This wheel turns an actuator's lead screw through a steel hub, and must release a spring brake before it drives. 200,000 a year.

Datum: the middle of the teeth, on the screw's axis, positive forwards. The steel worm is right-handed, two-start, module 1.25, with a 19° lead angle and a 7.7 mm pitch diameter; its axis is 21 mm away. We need 13 to 1 and 2.2 Nm running, 2.7 Nm at starting.

The hub has journals of 19.5 mm from -11 to -4.5 and 26 mm from -4.1 to 4.7. Two opposite lobes follow up to 7.7, 30.8 mm across, each reaching 29° to both sides of its middle. A bearing's inner ring, 21.4 mm across, ends at -11.

The brake spring's tangs stand at 35° to each side of one lobe's middle, between 9 and 20 mm forwards, 13 to 16 mm from the axis. Pushing a tang towards that middle opens the spring.

Thirteen to one on a two-start worm means 26 teeth, with a pitch diameter of 34.4 mm. The tooth force is 2 x 2.2 / 0.0344 = 130 N. Acetal carries that on a 9 mm face and runs quietly on steel. I make the teeth 0.4 mm thicker than standard, since plastic is the weaker partner.

The wheel is free on both journals with 0.15 mm a side, and the larger one lies right under the rim. Two dogs reach forwards to 21.8 mm, past both tangs. They start 55° from the lobe's middle, so the wheel turns 26° before it meets the lobes. It touches a tang after about 17° and uses the rest to open the spring.

Blank, bores and dogs are moulded. Slanted teeth would not draw straight from a mould, so they are hobbed, centred on the bore. The dogs' 30.8 mm stays inside the tooth roots at 31.2 mm, and the hob passes over them.

CAD program (CadQuery, mm):

```python
"""Worm wheel."""

import math
import cadquery as cq

DRAFT = 0.75
MOTOR_X = 48
MODULE = 1.25
WHEEL_TEETH = 26
HELIX = 19
PRESSURE = 20
THICKENING = 0.4
WHEEL_PD = WHEEL_TEETH * MODULE / math.cos(math.radians(HELIX))
END_PRESSURE = math.degrees(math.atan(math.tan(math.radians(PRESSURE)) / math.cos(math.radians(HELIX))))
WHEEL_D = WHEEL_PD + 2 * MODULE
WHEEL_W, WHEEL_WALL, WHEEL_PLAY = 9, 2.5, 0.15
BEARING_W = 11
BEARING_SPLIT = 21.4
BEARING_X = 26
BEARING_END = BEARING_X + BEARING_W
HUB_SHOULDER_D = 19.5
HUB_D = 26
HUB_STEP = 43.5
DOG_D = 30.8
DOG_END = 69.8
DOG_ARC = 55


def slope(length, angle):
    return length * math.tan(math.radians(angle))


def polar(r, angle):
    return r * math.cos(math.radians(angle)), r * math.sin(math.radians(angle))


def sector(workplane, bore, d, start, end):
    """A part of a ring between two angles."""
    middle = (start + end) / 2
    return (
        workplane.moveTo(*polar(bore / 2, start))
        .lineTo(*polar(d / 2, start))
        .threePointArc(polar(d / 2, middle), polar(d / 2, end))
        .lineTo(*polar(bore / 2, end))
        .threePointArc(polar(bore / 2, middle), polar(bore / 2, start))
        .close()
    )


def wheel_bore():
    """The wheel is free on the hub's two journals."""
    rear, step, face = BEARING_END - MOTOR_X, HUB_STEP - MOTOR_X - 0.3, WHEEL_W / 2
    small, large = HUB_SHOULDER_D / 2 + WHEEL_PLAY, HUB_D / 2 + WHEEL_PLAY
    points = [(0, rear), (small, rear), (small + slope(step - rear, DRAFT), step - 0.5), (small + 0.5, step), (large, step),
              (large + slope(face - step, DRAFT), face), (0, face)]
    return cq.Workplane("XZ").polyline(points).close().revolve(360, (0, 0, 0), (0, 1, 0))


def wheel_blank():
    """Its two dogs reach over the brake spring: either way round, one of them opens the spring by a tang, and then both drive the hub's lobes."""
    rear, tip, face, nose = BEARING_END + 0.2 - MOTOR_X, WHEEL_D / 2, WHEEL_W / 2, BEARING_SPLIT / 2
    hub, web, back = HUB_SHOULDER_D / 2 + WHEEL_WALL, DOG_D / 2, -face - WHEEL_WALL
    points = [(0, rear), (nose, rear), (hub - 0.1, rear + 1), (hub, back), (web - 0.1, back), (web, -face), (tip, -face), (tip, face), (0, face)]
    profile = (
        cq.Sketch()
        .polygon(points + points[:1])
        .vertices(cq.selectors.BoxSelector((hub - 0.05, back - 0.1, -1), (web, back + 0.1, 1)))
        .fillet(0.6)
        .reset()
    )
    blank = cq.Workplane("XZ").placeSketch(profile).revolve(360, (0, 0, 0), (0, 1, 0))
    for middle in (90, 270):
        dog = sector(cq.Workplane("XY", origin=(0, 0, face)), HUB_D + 0.6, DOG_D, middle - 90 + DOG_ARC, middle + 90 - DOG_ARC)
        blank = blank.union(dog.extrude(DOG_END - MOTOR_X - face, taper=DRAFT))
    return blank.faces(">Z").edges().chamfer(0.3).cut(wheel_bore())


def tooth_gap(workplane):
    """One involute gap in the wheel's end face, about +x."""
    across = math.radians(END_PRESSURE)
    base, root = WHEEL_PD / 2 * math.cos(across), WHEEL_PD / 2 - 1.25 * MODULE
    half = math.pi / WHEEL_TEETH / 2 - THICKENING / WHEEL_PD - (math.tan(across) - across)
    flank = []
    for k in range(6):
        r = base + (WHEEL_D / 2 + 0.2 - base) * (k / 5) ** 1.5
        roll = math.acos(min(1, base / r))
        angle = half + math.tan(roll) - roll
        flank.append((r * math.cos(angle), r * math.sin(angle)))
    foot = (root * math.cos(half), root * math.sin(half))
    opposite = [(x, -y) for x, y in reversed(flank)]
    return (
        workplane.moveTo(*foot)
        .lineTo(*flank[0])
        .spline(flank[1:], includeCurrent=True)
        .lineTo(*opposite[0])
        .spline(opposite[1:], includeCurrent=True)
        .lineTo(foot[0], -foot[1])
        .close()
    )


length = WHEEL_W + 1
twist = math.degrees(slope(length, HELIX) / (WHEEL_PD / 2))
start = cq.Workplane("XY", origin=(0, 0, -length / 2)).transformed(rotate=(0, 0, (360 / WHEEL_TEETH - twist) / 2))
gap = tooth_gap(start).twistExtrude(length, twist)
gaps = cq.Compound.makeCompound(
    [gap.rotate((0, 0, 0), (0, 0, 1), k * 360 / WHEEL_TEETH).val() for k in range(WHEEL_TEETH)]
)

result = wheel_blank().cut(cq.Workplane(obj=gaps))
```
